One head of our induction heater warms flat sheet metal, to loosen glued trim. Its coil is a small copper spiral, and this part is the body that holds it, insulates it and lies on the panel.

The spiral is bent from 4 mm rod and has one and a half turns. The datum is the centre of its outer half turn, in the plane of the rod's centre line.

- The half turns have centre-line radii of 12, 8.8 and 5.6 mm. One leg leaves the first straight, in the datum plane, 12 mm off centre.
- The inner end climbs 6 mm, away from the panel, and leaves over the second half turn. It starts 5.5 mm off centre on the other side and spreads by 9 degrees.

Keep 2 mm of cover on the copper toward the panel, at the crossing and at the back, but no more toward the panel, since distance costs heat. The coil carries about 208 A for up to 25 s from cold, and in long use the body may reach 155 °C. It is pressed on by hand and handled by its legs. One per kit, 3,000 kits a year.

The spiral crosses over itself, so it can't be slid into a finished body. I cast filled epoxy round it. The resin fills the gaps between the turns, holds them in place and insulates them. It is rated for 155 °C, which long use may just reach, so that needs a test.

The height adds up from the copper: 2 mm of resin, the 4 mm rod, 2 mm at the crossing, the rod again and 2 mm on top make 14 mm. The working face is flat and lies 4 mm from the rod's centre line, so the coil stays close to the panel.

The disc is 38 mm across at the back. The copper's outer edge has a radius of 14 mm, which leaves nearly 5 mm of resin round it. The outer leg is buried for about 14 mm before it emerges, so handling the head by its legs doesn't work directly on the curved turns.

The side tapers by 1 degree toward the working face, to release from the mould. Both rims are rounded to 1 mm, and the back has shallow dimples. One of them lies beside the inner leg. At 0.6 mm deep it would leave only 1.85 mm of resin on the copper, 0.15 mm too little, so the dimples are 0.4 mm deep, which leaves 2.02 mm there.

CAD program (CadQuery, mm):

```python
"""Pad disc. The origin is on the working face, 4 mm below the brief's datum; z points to the back."""

import math
import cadquery as cq

DRAFT = 1
ROD_D = 4
DISC_D = 38
DISC_ROD_Z = 4
PAD_SPLAY = -9
DISC_H = 14
SPIRAL_R, SPIRAL_STEP, SPIRAL_RISE = 12, 3.2, 6.3  # three half turns inside the disc
DIMPLE_D, DIMPLE_DEPTH, DIMPLE_R, DIMPLES, DIMPLE_START = 3.5, 0.4, 11, 6, -5  # this depth keeps 2 mm of resin on the inner leg
TAPER = math.tan(math.radians(DRAFT))


def polar(r, angle):
    return r * math.cos(math.radians(angle)), r * math.sin(math.radians(angle))


def make_pad_spiral():
    """The rod inside the disc, with both legs run out past the rim."""
    z = DISC_ROD_Z
    r2, r3 = SPIRAL_R - SPIRAL_STEP, SPIRAL_R - 2 * SPIRAL_STEP
    bend = 180 + PAD_SPLAY
    steps = round(bend / 22.5)
    rise = [
        cq.Vector(*polar(r3, bend * k / steps - 90), z + 2 * SPIRAL_RISE * bend * k / steps / 360)
        for k in range(steps + 1)
    ]
    way = cq.Vector(*polar(1, bend), 0)
    start = (-DISC_D, -SPIRAL_R, z)
    path = cq.Wire.assembleEdges([
        cq.Edge.makeLine(cq.Vector(*start), cq.Vector(0, -SPIRAL_R, z)),
        cq.Edge.makeThreePointArc(
            cq.Vector(0, -SPIRAL_R, z), cq.Vector(SPIRAL_R, 0, z), cq.Vector(0, SPIRAL_R, z)
        ),
        cq.Edge.makeThreePointArc(
            cq.Vector(0, SPIRAL_R, z), cq.Vector(-r2, SPIRAL_R - r2, z), rise[0]
        ),
        cq.Edge.makeSpline(rise, tangents=[cq.Vector(1, 0, 0), way], scale=False),
        cq.Edge.makeLine(rise[-1], rise[-1] + way * DISC_D),
    ])
    return (
        cq.Workplane("YZ", origin=start)
        .circle(ROD_D / 2)
        .sweep(path, transition="transformed")
    )


disc = (
    cq.Workplane("XZ")
    .polyline([(0, 0), (DISC_D / 2 - DISC_H * TAPER, 0), (DISC_D / 2, DISC_H), (0, DISC_H)])
    .close()
    .revolve(360, (0, 0), (0, 1))
    .edges("%CIRCLE")
    .fillet(1)
)

# shallow dimples; the last two run together
step = 360 / DIMPLES
dimples = (
    cq.Workplane("XY", origin=(0, 0, DISC_H))
    .pushPoints([(0, 0), *[polar(DIMPLE_R, DIMPLE_START + k * step) for k in range(DIMPLES - 2)]])
    .circle(DIMPLE_D / 2)
    .extrude(-DIMPLE_DEPTH)
)
inner, outer = DIMPLE_R - DIMPLE_D / 2, DIMPLE_R + DIMPLE_D / 2
first, last = DIMPLE_START - 2 * step, DIMPLE_START - step
middle = (first + last) / 2
slot = (
    cq.Workplane("XY", origin=(0, 0, DISC_H))
    .moveTo(*polar(outer, first))
    .threePointArc(polar(outer, middle), polar(outer, last))
    .tangentArcPoint(polar(inner, last), relative=False)
    .threePointArc(polar(inner, middle), polar(inner, first))
    .tangentArcPoint(polar(outer, first), relative=False)
    .close()
    .extrude(-DIMPLE_DEPTH)
)

result = disc.cut(dimples).cut(slot).cut(make_pad_spiral())
```
